This housing carries a robot's rolling forearm tube and its drive. Datum: its pivot on the upper arm, at the face that meets it; x forward, y up.

The pivot shaft has a 102 mm flange, sunk 9 mm, with six M6 screws on 86 mm. A link pin sits at x 37, y 190 (24 mm pilot, M12) and takes 18 kN in an overrun (estimate).

The roll axis runs along x at y 0, 78 mm behind the face. A plate closes the rear at x −58 with eight M6 screws between y −54 and 217 and two 6 mm locating pins at y −30 and 175. It carries a reducer, 110 mm across, and above it at y 92.5 a motor, 60 mm square and 118 mm long with a 30 mm shaft. Valves reach y 208. At the front a bearing, 125 × 13 mm, supports the tube from x 92 to 105. The reducer already locates the tube lengthwise.

Motor and valves must come out without removing the plate. Payload 15 kg at x 536. Keep it light; 120 a year.

Reducer, motor and valves stack up above each other, so the housing is a tall box, 184 mm long and about 300 mm high. I cast it in A356 in sand. One core forms the 114 mm bore, the motor's room and a side hatch together.

The hatch is 126 mm long inside and, with its draft, 123 mm at its mouth. The 118 mm motor must first slide 30 mm forward to draw its shaft out of the plate, and then tips out through the hatch, front end first.

The bore and the pivot come close: 12 mm of metal remains between the flange's seat and the bore. Blind M6 holes would leave almost no metal under them, so the four over the bore are tapped right through, and only the other two are blind.

The front seat is bored 2 mm deeper than the bearing needs. Its outer ring can float, so the reducer alone locates the tube. Metal is 13 mm thick under the bore and 19 mm beside it. The front seat is wider: it leaves 7.5 mm under the ring and 13.5 mm beside it, 9.5 mm where a slot crosses the pivot's side, and only 2.4 mm at the hatch's lower front corner, just behind the ring. Levered about the plate, the payload presses this seat down with 147 N × 594 / 156.5 = 0.56 kN, or 0.3 MPa over 125 × 13 mm. Even several times that is little, so the metal is enough to hold both bores stiffly.

The part in CadQuery (millimetres):

```python
"""Forearm housing. z points out of the pivot's face, which lies at z = -3."""

import math
import cadquery as cq

TOP_PIVOT = (37, 190)  # of the upper link, from each pivot of the upper arm
FOREARM_Y = 81
DOWN = (0, 0, -1)
FORE = (1, 0, 0)
AFT = (-1, 0, 0)
DRAFT = 1.2
PLAY = 0.04  # half of it widens the front bearing's seat, so that the outer ring can float
LEAD_IN = 0.8
EDGE_BREAK = 0.5
ZERO_MARK = 3

METRIC = {4: (0.7, 3.3), 6: (1, 5)}  # pitch and core


def polar(radius, angle):
    return radius * math.cos(math.radians(angle)), radius * math.sin(math.radians(angle))


def ring(count, diameter, start=0):
    return [polar(diameter / 2, start + 360 * k / count) for k in range(count)]


def level(z):
    return cq.Plane(origin=(0, 0, z))


def on_housing(x):
    """A plane across the forearm: its x runs down from the roll axis, its y along y."""
    return cq.Plane(origin=(x, 0, -FOREARM_Y), xDir=DOWN, normal=FORE)


def drilled(plane, points, d, depth):
    """Plain holes; a negative depth runs against the plane's normal."""
    return cq.Workplane(plane).pushPoints(points).circle(d / 2).extrude(depth)


def tapped(plane, points, size, depth):
    """Blind threads, with the core drilled deeper."""
    pitch, core = METRIC[size]
    core_depth = depth + math.copysign(math.ceil(2 * pitch), depth)
    return drilled(plane, points, size, depth).union(drilled(plane, points, core, core_depth))


def seat(origin, way, d, depth):
    """A bored seat with a lead-in at its mouth."""
    bore = cq.Solid.makeCylinder(d / 2, depth, cq.Vector(*origin), cq.Vector(*way))
    lead_in = cq.Solid.makeCone(d / 2 + LEAD_IN, d / 2, LEAD_IN, cq.Vector(*origin), cq.Vector(*way))
    return cq.Workplane(obj=bore).union(cq.Workplane(obj=lead_in))


def outline(*points):
    """A sketch through points (x, y), or (x, y, radius) at a rounded corner."""
    sketch = cq.Sketch().polygon([p[:2] for p in (*points, points[0])])
    for p in points:
        if len(p) > 2:
            corner = cq.selectors.NearestToPointSelector((p[0], p[1], 0))
            sketch = sketch.reset().vertices(corner).fillet(p[2])
    return sketch.reset()


def section(corners, z, inset=0):
    """The wire round corners (x, y, radius) at height z, drawn in by the inset."""
    arcs = []
    for before, (x, y, r), after in zip(corners[-1:] + corners[:-1], corners, corners[1:] + corners[:1]):
        corner = cq.Vector(x, y, z)
        back = (cq.Vector(before[0], before[1], z) - corner).normalized()
        ahead = (cq.Vector(after[0], after[1], z) - corner).normalized()
        half_angle = back.getAngle(ahead) / 2
        inward = (back + ahead).normalized()
        centre = corner + inward * (r / math.sin(half_angle))
        tangent = r / math.tan(half_angle)
        touching = [corner + back * tangent, corner, corner + ahead * tangent]
        arcs.append([centre + (p - centre).normalized() * (r - inset) for p in touching])
    edges = []
    for arc, following in zip(arcs, arcs[1:] + arcs[:1]):
        edges += [cq.Edge.makeThreePointArc(*arc), cq.Edge.makeLine(arc[2], following[0])]
    return cq.Wire.assembleEdges(edges)


def slab(corners, height, edge=0):
    """Cast metal from z = 0 to height: it leans in by the draft, and the edges at its end are rounded."""
    lean = abs(height) * math.tan(math.radians(DRAFT))
    body = cq.Workplane(obj=cq.Solid.makeLoft([section(corners, 0), section(corners, height, lean)], True))
    return body.faces(">Z" if height > 0 else "<Z").edges().fillet(edge) if edge else body


WRIST_FLANGE = 60
PIN_PILOT = (24, 6)
PIVOT_FLANGE, PIVOT_SUNK, PIVOT_PATTERN = 102, 9, ring(6, 86, 30)
CAP_D = 112

HEAD_FACE = -3
FORE_REAR, FORE_FRONT, FORE_LOW, FORE_TOP, FORE_NOSE, FORE_BROW, FORE_HALF, FORE_EDGE, FORE_WALL = -58, 126, -70, 232, 68, 90, 76, 14, 9
ROLL_BEARING, ROLL_BEARING_Z, ROLL_FLOAT, ROLL_ROOM = (100, 125, 13), 92, 2, 114
GEAR_PLATE_SCREWS = [(hand * x, y) for hand in (1, -1) for x, y in ((60, -54), (66, 46), (66, 130), (61, 217))]
GEAR_PLATE_DOWELS = [(-66, -30), (66, 175)]

OVER_THE_BORE = [p for p in PIVOT_PATTERN if abs(p[1]) < ROLL_ROOM / 4]  # these four are tapped through into the bore
BESIDE_THE_BORE = [p for p in PIVOT_PATTERN if p not in OVER_THE_BORE]
FORE_SLOT_FLOOR = FORE_HALF - FOREARM_Y - 4
HATCH = [(-34, 62, 10), (92, 62, 10), (92, 115, 10), (68, 199, 10), (-34, 199, 10)]
HATCH_FACE, HATCH_SCREWS = -FOREARM_Y - FORE_HALF, [(-26, 56), (86, 56), (54, 205), (-26, 205)]


def casting_half(height):
    """One side of the parting plane, cut off at both ends, with the edges of the ends broken."""
    shape = [(FORE_REAR - 40, FORE_LOW, 25), (FORE_FRONT + 7, FORE_LOW, 16), (FORE_FRONT + 7, FORE_NOSE, 25), (FORE_BROW, FORE_TOP, 25), (FORE_REAR - 40, FORE_TOP, 25)]
    between_ends = cq.Workplane("XY", origin=(FORE_REAR, FORE_LOW - 10, 0)).box(
        FORE_FRONT - FORE_REAR, FORE_TOP - FORE_LOW + 20, 2 * FORE_HALF + 20, centered=(False, False, True))
    return (
        slab(shape, height, FORE_EDGE)
        .intersect(between_ends)
        .faces("<X or >X").edges()
        .filter(lambda e: abs(e.Center().z) > 0.1)  # not along the parting plane
        .chamfer(EDGE_BREAK)
    )


def boss(d, x, y):
    """A round pad up to the pivot's face, with its edge broken."""
    root = FORE_HALF - FOREARM_Y
    height = HEAD_FACE - root
    pad = cq.Solid.makeCone(d / 2, d / 2 - height * math.tan(math.radians(DRAFT)), height, cq.Vector(x, y, root))
    return cq.Workplane(obj=pad).faces(">Z").edges().chamfer(EDGE_BREAK)


def forearm_casting():
    """Solid: one core leaves the bore, the room for the roll motor and the valves, and its hatch."""
    return (
        casting_half(FORE_HALF)
        .union(casting_half(-FORE_HALF))
        .translate((0, 0, -FOREARM_Y))
        .union(boss(CAP_D, 0, 0))
        .union(boss(60, *TOP_PIVOT))
    )


def forearm_core():
    across = on_housing(FORE_REAR)
    room = outline((-30, 30), (30, 30), (30, 58), (58, 58, 8), (58, FORE_TOP - FORE_WALL - 12, 10), (-48, FORE_TOP - FORE_WALL - 12, 10), (-48, 150), (-58, 140, 8), (-58, 58, 8), (-30, 58))
    hatch = slab(HATCH, -FORE_HALF - 1).union(slab(HATCH, WRIST_FLANGE / 2)).translate((0, 0, -FOREARM_Y))
    return (
        cq.Workplane(across).placeSketch(room).extrude(FORE_BROW - FORE_WALL - FORE_REAR)
        .union(cq.Workplane(across).circle(ROLL_ROOM / 2).extrude(FORE_FRONT + 10 - FORE_REAR))
        .union(hatch)
    )


part = forearm_casting().cut(forearm_core())
part = part.cut(cq.Workplane("XY", origin=(104, 0, FORE_SLOT_FLOOR)).slot2D(50, 8, 90).extrude(HEAD_FACE - FORE_SLOT_FLOOR))

# pivot shaft
shaft_floor = level(HEAD_FACE - PIVOT_SUNK)
part = (
    part.cut(seat((0, 0, HEAD_FACE), DOWN, PIVOT_FLANGE, PIVOT_SUNK))
    .cut(drilled(shaft_floor, OVER_THE_BORE, 6, -18.5))
    .cut(tapped(shaft_floor, BESIDE_THE_BORE, 6, -13))
)

# the seat and the thread for a link pin
pin_depth = PIN_PILOT[1] + 1
part = (
    part.cut(seat((*TOP_PIVOT, HEAD_FACE), DOWN, PIN_PILOT[0], pin_depth))
    .cut(drilled(level(HEAD_FACE - pin_depth), [TOP_PIVOT], 12, -(30 - pin_depth + 0.5)))
)

# gear plate, front bearing, zero mark and hatch
part = (
    part.cut(tapped(on_housing(FORE_REAR), GEAR_PLATE_SCREWS, 6, 15))
    .cut(drilled(on_housing(FORE_REAR), GEAR_PLATE_DOWELS, 6, 10))
    .cut(seat((FORE_FRONT, 0, -FOREARM_Y), AFT, ROLL_BEARING[1] + PLAY / 2, FORE_FRONT - ROLL_BEARING_Z + ROLL_FLOAT))
    .cut(drilled(on_housing(FORE_FRONT), [(68, 0)], ZERO_MARK, -1))
    .cut(tapped(level(HATCH_FACE), HATCH_SCREWS, 4, 9))
)

result = part
```
